A welding positioner's tilt shaft runs in a flanged bearing unit at each end, fixed to the inner face of a 15 mm mild steel side wall. We need the piece on the wall's outer face that the unit's bolts pull against. Measured from the shaft's axis, the wall has four 17.5 mm holes at the corners of a 143 mm square. The M16 × 55 bolts enter from inside, through a 20 mm bearing flange. Their outer ends end up in a closed box where no spanner reaches, and they are loosened again whenever the gear mesh is set. The shaft stops short of the wall. The bearing pushes with up to 26 kN in the plane of the wall. Outside there is 70 mm of depth, and 130 mm from the axis to the nearest upright. We build 80 of these a year.

Nobody can hold a nut on the far side, so the thread has to be part of the structure. The 15 mm wall alone would give an M16 bolt less than one diameter of thread. I weld on a 20 mm plate and tap that instead, which gives 1.25 diameters. Flange, wall and pad add up to 20 + 15 + 20 = 55 mm, so the bolt fills the thread and ends flush.

The pad is 190 mm square. That leaves 23.5 mm of steel beyond each bolt's centre and stays 35 mm clear of the upright. The shaft ends inside the wall, so the middle stays solid. The corners are rounded to 10 mm, so the weld can run round without a stop.

Mild steel S235 matches the wall and welds without preheating. The outline is laser-cut, and the four holes are then drilled and tapped.

The model, in CadQuery:

```python
"""Bearing pad."""

import cadquery as cq

UCF = {"UCF205": (25, 95, 70, 12, 14, 27, 68, 52, 33.7, 34.1, 35.8), "UCF212": (60, 175, 143, 19, 20, 48, 136, 110, 75.6, 65.1, 68.7)}
PAD, PAD_T = 190, 20  # thread pads of the tilt shaft's bearings

result = (
    cq.Workplane("XY")
    .rect(PAD, PAD)
    .extrude(PAD_T)
    .edges("|Z")
    .fillet(10)
    .faces(">Z")
    .workplane(origin=(0, 0, PAD_T))
    .rarray(UCF["UCF212"][2], UCF["UCF212"][2], 2, 2)
    .hole(16)
)
```
